This round cover closes the top of a window cleaning robot, right over its fan motor, and is where the hand presses. Datum: fan axis; z = 0 at the top edge of the surrounding rim.

- Fill the rim's opening: radius 44.4 mm, cut by a finger notch of radius 16.6 centred at y = 52.6. Stay flush with z = 0.
- Six ledges of the rim stand at z = −1.8, near radius 43. The rim's floor is at z = −4.5 from radius 22 outward, backed by the shell's neck from 23.5.
- Three wells, 6.2 across, lie at radius 30, at −90°, 30° and 150°. Their floors are at z = −10, 2 thick, with 3.2 holes reached from below.
- The motor, 40 across, ends at z = −2.7 and must not be touched.
- A hand pushes 50 N at the centre.
- Visible face, no fixings in sight. 60,000 a year.

A hand on the centre pushes the cap toward the motor, only 0.9 mm below a plate 1.8 mm thick. Carried at the ledges alone, the plate would span a radius of 40 mm. A ring underneath at radius 23.5, about 1 mm thick, stands on the rim's floor just over the neck and shortens that span. The sag is then between 0.5 mm with the plate held at the ring and 1.2 mm with it free to tilt, so the push has to be tried.

It is moulded in ABS. Three bosses, 5.8 mm at the tip, reach down into the wells and take thread-forming screws from below, which leaves the face plain. Their pilots stop 1.6 mm short of that face. Under a plate of 1.8 mm, walls up to about 1.1 mm are usual, and thicker ones can leave sinks in the face. The ring keeps to 1.1 mm at its root. The bosses' walls are 1.9 mm there: at 1.1 mm a boss would be only 4.5 mm across, and its 2.9 mm screw wants about twice its own diameter. So the face gets a fine spark-eroded texture, VDI 3400 no. 27, to hide the bosses' sinks. It lies square to the mould's opening and needs no draft. The first mouldings have to be looked at.

The edge follows the opening, notch included, with a gap of 0.3 mm, and a 0.3 mm chamfer breaks its top. The gate sits on this edge, where the rim hides it.

The model, in CadQuery:

```python
"""Cap. The fan axis is x = y = 0; the rim's top edge, z = 0 in the brief, is z = HEIGHT = 62 here."""

from math import radians, tan
import cadquery as cq

DRAFT = 1
THIN = 1.8  # covers and housings
PILOT = 2.3
BOSS = 5.8
NECK_TOP = 56
HEIGHT = 62
CAP_R, RIM_W, CAP_GAP = 48, 3.6, 0.3
CAP_NOTCH_Y, CAP_NOTCH_R = 52.6, 13
NECK_HOLE_R, RIM_FLOOR, CAP_RIB_T = 23.5, 1.5, 1
CAP_SCREW_R, CAP_SCREW_Z = 30, 50


def lean(height, angle=DRAFT):
    return abs(height) * tan(radians(angle))


def post(d, root, tip, angle=DRAFT):
    """A boss, or a cored hole, of diameter d at its tip."""
    wide = d / 2 + lean(tip - root, angle)
    up = cq.Vector(0, 0, 1 if tip > root else -1)
    return cq.Workplane(obj=cq.Solid.makeCone(wide, d / 2, abs(tip - root), cq.Vector(0, 0, root), up))


def pilot(d, mouth, end):
    """The cored hole of a thread-forming screw: d halfway down, with a lead-in."""
    step = lean(end - mouth, 0.6)
    hole = post(d - step, mouth, end, 0.6)
    return hole.union(post(d + step - 0.1, mouth, mouth + (0.3 if end > mouth else -0.3), 45))


def at_screws(piece):
    """The piece at each of the cap's screws."""
    shape = piece.val()
    return (
        cq.Workplane("XY")
        .polarArray(CAP_SCREW_R, -90, 360, 3)
        .eachpoint(lambda loc: shape.moved(loc), useLocalCoordinates=True)
    )


def cap_outline(inset=0):
    """A circle with a notch for the finger on the button."""
    return (
        cq.Sketch()
        .circle(CAP_R - inset)
        .push([(0, CAP_NOTCH_Y)])
        .circle(CAP_NOTCH_R + inset, mode="s")
        .reset()
        .vertices(">Y")
        .fillet(1.5 if inset < 1 else 0.8)
        .reset()
    )


def make_cap():
    under = HEIGHT - THIN
    cap = (
        cq.Workplane("XY", origin=(0, 0, under))
        .placeSketch(cap_outline(RIM_W + CAP_GAP))
        .extrude(THIN, taper=DRAFT)
        .faces(">Z")
        .edges()
        .chamfer(0.3)
    )
    # the face is textured to VDI 3400 no. 27, which hides the bosses' sinks
    cap = cap.union(at_screws(post(BOSS, under, CAP_SCREW_Z + 2, angle=0.6)))
    cap = cap.cut(at_screws(pilot(PILOT, CAP_SCREW_Z + 2, under + 0.2)))
    # this ring stands on the rim's floor and takes the hand's push round the fan motor
    r, floor = NECK_HOLE_R, NECK_TOP + RIM_FLOOR
    ring = (
        cq.Workplane("XZ")
        .polyline([(r, under), (r + CAP_RIB_T + 0.1, under), (r + CAP_RIB_T + 0.05, floor), (r + 0.05, floor)])
        .close()
        .revolve(360, (0, 0, 0), (0, 1, 0))
    )
    return cap.union(ring)


result = make_cap()
```
